This part hangs a robot arm from a ceiling plate and takes in its cables. Datum: middle of the mounting face, z up, y to the rear.

- Ceiling: eight M20 at (±275, ±325) and (±325, ±275).
- Below: a reducer's output face at z = -280, with a 330 mm spigot and sixteen M12 threads on a 250 mm circle, the first on the x axis. A 10 mm hole in that face, 145 mm from the axis and 11.25 degrees from x toward y, takes the head of a pin that clocks the joint. A lip seal runs on a 350 mm diameter between z = -194 and -210.
- A disc, the pan, turns underneath. Its hub is 400 mm across, with a lug that reaches 213 mm from the axis, both up to z = -194; its rim is 735 mm across, up to z = -222.
- Rear: a 146 x 444 mm connector plate, upright, centred at (-37, 525, -101). Its cables pass to the axis and down.
- A 40 mm stop rod lies along x at y = 294, z = -188, with 360 mm free between its supports.
- On the rod runs a slider, 84 mm long and 64 mm wide, up to z = -142.3. A flat roof over it keeps it from turning. In a stop the pan pushes it, and a 48 mm crush tube on its end meets the inner face of a support. An M12x1 switch at (0, 318) looks down on it.
- Under the cable box: a 232 x 86 mm battery hatch, centred at (-130, 469, -176), on four M5 screws.
- A 60 mm rubber block grips the cables on their way to the axis. Its saddle has two M6 screws, at (34, 191) and (-52, 191), on a floor at z = -100.
- Two M6 earth screws, one inside the cable box and one outside.

Loads: 9.6 kN m tilting, 1,280 kg hanging, and up to 200 kN along the rod in a rare stop. Indoors; 150 a year.

The shape joins a flat plate, a hollow neck and a cable box. One ductile iron casting does that without welds in the path that holds the robot up. It is sand cast in a core package, then milled on five sides.

The plate is 52 mm thick and reaches out in lobes only where the M20 bolts sit. The neck is 350 mm outside with a wall of about 19 mm at its thinnest, so 9.6 kN m gives about 6 MPa. Its floor is 35 mm thick under the M12 heads, and open in the middle for the cables.

The box at the rear has a floor about 14 mm thick. It is hollowed to 440 mm diameter to clear the disc's hub, and its underside stops at z = -218, 4 mm above the rim. A 160 mm wide window leads the cables into the neck. Two cheeks under the box, 28 mm thick at the rod, carry the stop.

The part in CadQuery (millimetres):

```python
"""Base."""

import math
import cadquery as cq

ALONG_X, ALONG_Y, ALONG_Z = cq.Plane.named("YZ"), cq.Plane.named("ZX"), cq.Plane.named("XY")


def polar(radius, angle):
    return radius * math.cos(math.radians(angle)), radius * math.sin(math.radians(angle))


def ring(circle, count, start=0):
    return tuple(polar(circle / 2, start + 360 * k / count) for k in range(count))


def corners(width, height):
    return tuple((a * width / 2, b * height / 2) for a, b in ((1, 1), (-1, 1), (-1, -1), (1, -1)))


def beside(plane, x, y):
    return cq.Plane(plane.toWorldCoords((x, y, 0)), plane.xDir, plane.zDir)


class Bolts:
    """A set of screws. Their heads bear at the level head of the plane, on the side way; the thread begins grip further in."""

    def __init__(self, name, on, spots, size, length, head, way, grip):
        self.name, self.on, self.spots, self.size = name, on, spots, size
        self.length, self.head, self.way, self.grip = length, head, way, grip


class Holes:
    """Plain or tapped holes from the level mouth to the level end; a pitch makes them threads."""

    def __init__(self, on, spots, d, mouth, end, pitch=0, blind=False):
        self.on, self.spots, self.d = on, spots, d
        self.mouth, self.end, self.pitch, self.blind = mouth, end, pitch, blind


class Seat:
    """A machined round face or bore: all within d, and outside inner, is taken off from mouth down to floor."""

    def __init__(self, on, d, floor, mouth, lead=0, inner=0):
        self.on, self.d, self.floor, self.mouth = on, d, floor, mouth
        self.lead = lead  # lead-in chamfer
        self.inner = inner


class Pad:
    """A machined flat about the plane's origin, taken off from mouth down to floor."""

    def __init__(self, on, width, height, floor, mouth):
        self.on, self.width, self.height, self.floor, self.mouth = on, width, height, floor, mouth


class Dowel:
    """A diamond pin that clocks a joint. Its shank is pressed into the link, which lies on the side way of the level face.
    Its head is relieved toward the axis and away from it, so that only the spigot centres the joint.
    The head is smaller than the shank, so the mating face shuts the pin into its blind hole."""

    def __init__(self, name, d, length, on, spot, face, way):
        self.name, self.d, self.length = name, d, length
        self.on, self.spot, self.face, self.way = on, spot, face, way

    @property
    def deep(self):
        return self.length / 2


PITCH = {3: 0.5, 4: 0.7, 5: 0.8, 6: 1, 8: 1.25, 10: 1.5, 12: 1.75, 16: 2}  # ISO 261
CLEARANCE = {3: 3.4, 4: 4.5, 5: 5.5, 6: 6.6, 8: 9, 10: 11, 12: 13.5, 16: 17.5}  # ISO 273
LARGE_DOWEL = ("Carrier dowel", 12, 24)
NECK_LEAD = 5.5
STOCK = 3
LEAD = 0.8
PLAY = 0.06
S_REDUCER_FACE = 330  # hollow cycloidal reducer 460 mm 37:1
BASE_BUSH = 60
BUSH_SHIFT, SADDLE_STRIP, SADDLE_FOOT = 9, (16, 3), 13  # the main bundle of cables lies so far beside the middle of the rubber block that grips it; width and thickness of the saddle over the block; the saddle's screws stand so far off the block
PLATE = 52
LOBE = [(60, -303, 200), (210, -368, 40), (305, -368, 35), (357, -322, 35), (357, -215, 40), (296, -70, 160)]
BOWL = [(640, -PLATE + 4), (640, -PLATE), (486, -PLATE, 40), (478, -104, 14), (374, -140, 6), (366, -148)]
NECK, NECK_TOP, NECK_LAND, NECK_FLOOR, CARRIER_FACE, RECESS = 350, -148, -189, -245, -280, 4
BASE_ROOM = [(0, 10), (410, 10), (404, -88, 20), (312, -126, 20), (306, NECK_FLOOR + STOCK, 6), (160, NECK_FLOOR + STOCK), (160, -300), (0, -300)]
GROOVE_WIDTH, GROOVE_DEPTH, GROOVE_SLOPE = 46, 18, 0.25
DATUM_PAD = (250, 305, 24, 4)  # two on the left lobes and one on the right rear: from, to, height, proud
BOX_WIDTH, BOX_FRONT, BOX_END, BOX_UNDER, BOX_CLEAR, BOX_WALL = 420, 125, 381, -218, 440, 14
BOX_FLOOR, BOX_CEILING, BOX_ROUND = -126, -44, BOX_CLEAR + 2 * BOX_WALL + 30  # the room of the harness's loops lies outside that diameter
BOX_STEP, BOX_BACK, BOX_CHIN = 362, 525, (392, 420)  # the box's wider rear part, and the slope of its underside: from, to
FOOT_HOLES = Holes(ALONG_Z, corners(550, 650) + corners(650, 550), 22, 0, -PLATE)  # for M20
JACK_HOLES = Holes(ALONG_Z, corners(470, 650) + corners(650, 470), 12, 0, -PLATE, 1.75)
DOWEL_HOLES = Holes(ALONG_Z, corners(480, 480), 12.5, 0, -PLATE)  # pilots: they are reamed on site, together with the ceiling plate
ZERO_TICK = (4, 1.5, -170, -184)  # on the neck, over the pan's lug: width, proud, from, to
STOP_LINE, STOP_ROD, STOP_PLAY, STOP_SPAN, STOP_ROOF = beside(ALONG_X, 294, -188), 40, 0.2, 360, -142
KEEPER, KEEPER_FACE = (17, 45, 6), BOX_WIDTH / 2 - 2  # a DIN 6340 washer on each end of the rod meets the cheek's spot face, and holds the rod against the slider's drag
SWITCH_AT = (0, 318)
SWITCH_HOLE = Holes(ALONG_Z, (SWITCH_AT,), 12, STOP_ROOF, BOX_FLOOR, 1)
PANEL = beside(ALONG_Y, -101, -37)  # connector plate
PANEL_SIZE, PANEL_THICK, PANEL_RIM = (146, 444), 4, 16
INLET_PITCH = 72
EARTH_PAD = beside(ALONG_Y, -100, -205)
EARTH_FACE = BOX_STEP + BOX_WALL + STOCK
TOOTHED_WASHER = 0.7
HATCH, HATCH_FACE, HATCH_SIZE, HATCH_OPENING = beside(ALONG_Z, -130, 469), -176, (232, 86), (204, 58)  # under the box; it carries the battery and its board
NECK_BOLTS = Bolts("Neck screw", ALONG_Z, ring(250, 16), 12, 60, NECK_FLOOR, 1, NECK_FLOOR - CARRIER_FACE)
PANEL_BOLTS = Bolts("Connector plate screw", PANEL, corners(*(v - PANEL_RIM for v in PANEL_SIZE)) + corners(PANEL_SIZE[0] - PANEL_RIM, 2 * INLET_PITCH), 6, 16, BOX_BACK + PANEL_THICK, 1, PANEL_THICK)
HATCH_BOLTS = Bolts("Hatch screw", HATCH, corners(216, 72), 5, 12, HATCH_FACE - PANEL_THICK, -1, PANEL_THICK)
EARTH_BOLTS = Bolts("Earth screw", EARTH_PAD, ((0, 0),), 6, 12, EARTH_FACE + TOOTHED_WASHER + 1, 1, TOOTHED_WASHER + 1)
SITE_EARTH_BOLTS = Bolts("Site earth screw", ALONG_X, ((318, -70),), 6, 12, BOX_WIDTH / 2 + TOOTHED_WASHER, 1, TOOTHED_WASHER)
WINDOW_FLOOR = -100  # the harness's way out of the connector box
HARNESS_BOLTS = Bolts("Harness clamp screw", beside(ALONG_Z, -BUSH_SHIFT, 191), ring(BASE_BUSH + 2 * SADDLE_FOOT, 2), 6, 16, WINDOW_FLOOR + SADDLE_STRIP[1], 1, SADDLE_STRIP[1])
S_CARRIER_DOWEL = Dowel(*LARGE_DOWEL, ALONG_Z, polar(145, 11.25), CARRIER_FACE, 1)
BASE_TOP_CUTS = (Pad(ALONG_Z, 760, 800, 0, STOCK), Seat(ALONG_Z, 280, NECK_FLOOR, NECK_FLOOR + STOCK))
BASE_NECK_CUTS = (Seat(ALONG_Z, NECK + 12, CARRIER_FACE - RECESS, CARRIER_FACE - RECESS - STOCK),
                  Seat(ALONG_Z, NECK + 46, NECK_LAND, CARRIER_FACE - RECESS, NECK_LEAD, NECK),
                  Seat(ALONG_Z, S_REDUCER_FACE + PLAY, CARRIER_FACE, CARRIER_FACE - RECESS, LEAD))
STOP_TRACK = Pad(beside(ALONG_Z, 0, STOP_LINE.origin.y), 320, 82, STOP_ROOF, STOP_ROOF - STOCK)
BASE_BOX_CUTS = (STOP_TRACK, Pad(HATCH, *(v + 22 for v in HATCH_SIZE), HATCH_FACE, HATCH_FACE - STOCK))
ROD_SEATS = tuple((Seat(STOP_LINE, KEEPER[1] + 2, way * KEEPER_FACE, way * BOX_WIDTH / 2),
                   Seat(STOP_LINE, STOP_ROD + STOP_PLAY, way * (STOP_SPAN / 2 - 1), way * KEEPER_FACE, LEAD)) for way in (1, -1))
BASE_BACK_CUTS = (Pad(PANEL, PANEL_SIZE[0] + 24, PANEL_SIZE[1] + 24, BOX_BACK, BOX_BACK + STOCK), Seat(EARTH_PAD, 30, EARTH_FACE, EARTH_FACE + STOCK))


def outline(points, on=ALONG_Z, level=0):
    """A closed wire through (x, y) or (x, y, corner radius)."""
    flat = [cq.Vector(p[0], p[1]) for p in points]
    path = cq.Workplane(on).workplane(offset=level)
    for k, p in enumerate(points):
        here, radius = flat[k], p[2] if len(p) > 2 else 0
        back, ahead = (flat[k - 1] - here).normalized(), (flat[(k + 1) % len(flat)] - here).normalized()
        half = math.acos(max(-1, min(1, back.dot(ahead)))) / 2
        start = here + back * (radius / math.tan(half))
        path = path.lineTo(start.x, start.y) if k else path.moveTo(start.x, start.y)
        if radius:
            middle = here + (back + ahead).normalized() * (radius / math.sin(half) - radius)
            end = here + ahead * (radius / math.tan(half))
            path = path.threePointArc((middle.x, middle.y), (end.x, end.y))
    return path.close()


def oblong(width, height, radius=0):
    return [(x, y, radius) for x, y in corners(width, height)]


def turned(profile, on=ALONG_Z):
    """Revolves (diameter, level[, corner radius]) about the plane's normal."""
    half_plane = cq.Plane(on.origin, on.xDir, on.yDir * -1)
    return outline([(p[0] / 2, *p[1:]) for p in profile], half_plane).revolve(360, (0, 0, 0), (0, 1, 0))


def rod(d, start, end, on=ALONG_Z):
    return cq.Workplane(on).workplane(offset=start).circle(d / 2).extrude(end - start)


def prism(points, start, end, on=ALONG_Z):
    """Extrudes an outline between two levels."""
    return outline(points, on, start).extrude(end - start)


def block(x0, x1, y0, y1, z0, z1, edge=0):
    solid = cq.Workplane("XY").box(abs(x1 - x0), abs(y1 - y0), abs(z1 - z0))
    if edge:
        solid = solid.edges().fillet(edge)
    return solid.translate(((x0 + x1) / 2, (y0 + y1) / 2, (z0 + z1) / 2))


def clear(bolts):
    """The clearance holes of a set of screws."""
    return Holes(bolts.on, bolts.spots, CLEARANCE[bolts.size], bolts.head, bolts.head - bolts.way * bolts.grip)


def tapped(bolts):
    """Their threads: blind, two pitches past the tip."""
    mouth, pitch = bolts.head - bolts.way * bolts.grip, PITCH[bolts.size]
    return Holes(bolts.on, bolts.spots, bolts.size, mouth, mouth - bolts.way * (bolts.length - bolts.grip + 2 * pitch), pitch, True)


def reamed(pin):
    """The blind hole that holds a dowel."""
    return Holes(pin.on, (pin.spot,), pin.d, pin.face, pin.face + pin.way * (pin.deep + 1), 0, True)


def tap_drill(holes):
    return round(holes.d - holes.pitch + 0.001, 1) if holes.d < 14 else holes.d - holes.pitch


def drill(body, *sets):
    """Blind holes end in the drill's point; under a blind thread the drill goes three pitches on."""
    tools = []
    for holes in sets:
        way, core, tip = math.copysign(1, holes.end - holes.mouth), tap_drill(holes), holes.end
        profile = [(0, holes.mouth), (holes.d, holes.mouth), (holes.d, holes.end)]
        if holes.blind:
            tip += way * 3 * holes.pitch
            profile += [(core, holes.end), (core, tip)] if holes.pitch else []
            tip += way * core / 2 * math.tan(math.radians(31))
        profile.append((0, tip))
        tools += [turned(profile, beside(holes.on, *spot)).val() for spot in holes.spots]
    return body.cut(cq.Workplane("XY").newObject(tools))


def machine(body, *cuts):
    for cut in cuts:
        if isinstance(cut, Pad):
            body = body.cut(prism(oblong(cut.width, cut.height, 10), cut.floor, cut.mouth, cut.on))
            continue
        brink = cut.mouth - math.copysign(cut.lead, cut.mouth - cut.floor)
        outer = [(cut.d, brink), (cut.d + 2 * cut.lead, cut.mouth)] if cut.lead and not cut.inner else [(cut.d, cut.mouth)]
        inner = [(cut.inner - 2 * cut.lead, cut.mouth), (cut.inner, brink)] if cut.lead and cut.inner else [(cut.inner, cut.mouth)]
        body = body.cut(turned([(cut.inner, cut.floor), (cut.d, cut.floor), *outer, *inner], cut.on))
    return body


def box_rear(wall):
    """The wide rear part of the connector box, or with a wall the room in it"""
    (start, end), floor, inside = BOX_CHIN, BOX_FLOOR - BOX_WALL, BOX_WALL * (wall > 0)
    under = PANEL.origin.z - PANEL_SIZE[0] / 2 + wall
    rear = prism(oblong(*(v - 2 * wall for v in PANEL_SIZE), 8), BOX_STEP + inside, BOX_BACK + STOCK + wall, PANEL)
    chin = [(0, floor + inside), (start + inside / 2, floor + inside), (end + inside / 2, under), (end + inside / 2, BOX_UNDER), (0, BOX_UNDER)]
    return rear.cut(prism(chin, -BOX_WIDTH, BOX_WIDTH, ALONG_X))


def base_casting():
    half = LOBE + [(x, -y, r) for x, y, r in reversed(LOBE)]
    base = prism(half + [(-x, -y, r) for x, y, r in half], -PLATE, STOCK).faces("<Z").edges().fillet(7)
    base = base.union(turned([(0, -PLATE + 4), (570, -PLATE + 4), (570, -PLATE), *BOWL[2:], (NECK - 1, NECK_TOP, 3), (NECK - 1, NECK_LAND), (NECK + 2 * STOCK, NECK_LAND - 4),
                              (NECK + 2 * STOCK, CARRIER_FACE - RECESS - STOCK), (0, CARRIER_FACE - RECESS - STOCK)]))
    # connector box, hollowed in front to pass the pan's hub, and under its floor for the stop
    stop_room = (
        block(-STOP_SPAN / 2, STOP_SPAN / 2, BOX_FRONT, BOX_BACK, BOX_UNDER - 20, BOX_FLOOR - BOX_WALL, 6)
        .cut(rod(BOX_ROUND, BOX_UNDER - 20, 0))
    )
    box = (
        block(-BOX_WIDTH / 2, BOX_WIDTH / 2, BOX_FRONT, BOX_END, BOX_UNDER, -12, 12)
        .cut(rod(BOX_CLEAR, BOX_UNDER - 1, -110))
        .cut(stop_room)
        .union(prism(oblong(STOP_TRACK.width - 10, STOP_TRACK.height - 6, 10), STOP_TRACK.mouth, BOX_FLOOR, STOP_TRACK.on))
        .cut(rod(STOP_ROD - 2 * STOCK, STOP_SPAN / 2 - 1, BOX_WIDTH, STOP_LINE))
        .cut(rod(STOP_ROD - 2 * STOCK, 1 - STOP_SPAN / 2, -BOX_WIDTH, STOP_LINE))
    )
    base = base.union(box).union(box_rear(0))
    base = base.union(prism(oblong(*HATCH_SIZE, 8), HATCH_FACE - STOCK, HATCH_FACE + 8, HATCH))
    start, end, height, proud = DATUM_PAD
    for side in (1, -1):
        base = base.union(block(-start, -end + 4, side * (-LOBE[1][1] - 10), side * (-LOBE[1][1] + proud), -height, -2, 1.5))
    base = base.union(block(LOBE[3][0] - 10, LOBE[3][0] + proud, start, end - 4, -height, -2, 1.5))
    width, proud, start, end = ZERO_TICK
    base = base.union(block(-width / 2, width / 2, 4 - NECK / 2, 0.5 - NECK / 2 - proud, start, end))
    base = base.cut(turned(BASE_ROOM))
    foot, mouth = GROOVE_WIDTH / 2, GROOVE_WIDTH / 2 + 2 * GROOVE_DEPTH * GROOVE_SLOPE
    groove = [(-foot, -GROOVE_DEPTH, 4), (foot, -GROOVE_DEPTH, 4), (mouth, GROOVE_DEPTH), (-mouth, GROOVE_DEPTH)]
    base = base.cut(prism(groove, 0, 400, cq.Plane.named("XZ")))
    box_room = (
        block(-BOX_WIDTH / 2 + 28, BOX_WIDTH / 2 - 28, BOX_FRONT + BOX_WALL, BOX_STEP - 4, BOX_FLOOR, BOX_CEILING, 8)
        .union(block(-BOX_WIDTH / 2 + 44, BOX_WIDTH / 2 - 44, BOX_STEP - 30, BOX_CHIN[0] + 5, BOX_FLOOR, BOX_CEILING, 8))
        .union(box_rear(PANEL_RIM))
        .union(prism(oblong(*HATCH_OPENING, 6), HATCH_FACE - 10, BOX_FLOOR, HATCH))
        .cut(rod(BOX_ROUND, BOX_UNDER, 0))
        .cut(rod(26, BOX_STEP, EARTH_FACE + STOCK, EARTH_PAD))
    )
    base = base.cut(box_room)
    return base.cut(block(-80, 80, 150, 320, WINDOW_FLOOR, -30, 12))  # the harness's window


BASE_HOLES = (FOOT_HOLES, JACK_HOLES, DOWEL_HOLES, SWITCH_HOLE, clear(NECK_BOLTS), *(tapped(b) for b in (PANEL_BOLTS, HATCH_BOLTS, HARNESS_BOLTS, EARTH_BOLTS, SITE_EARTH_BOLTS)))


def make_base():
    base = machine(base_casting(), *BASE_TOP_CUTS, *BASE_NECK_CUTS, *BASE_BOX_CUTS, *BASE_BACK_CUTS, *ROD_SEATS[0], *ROD_SEATS[1])
    return drill(base, *BASE_HOLES, reamed(S_CARRIER_DOWEL))


result = make_base()
```
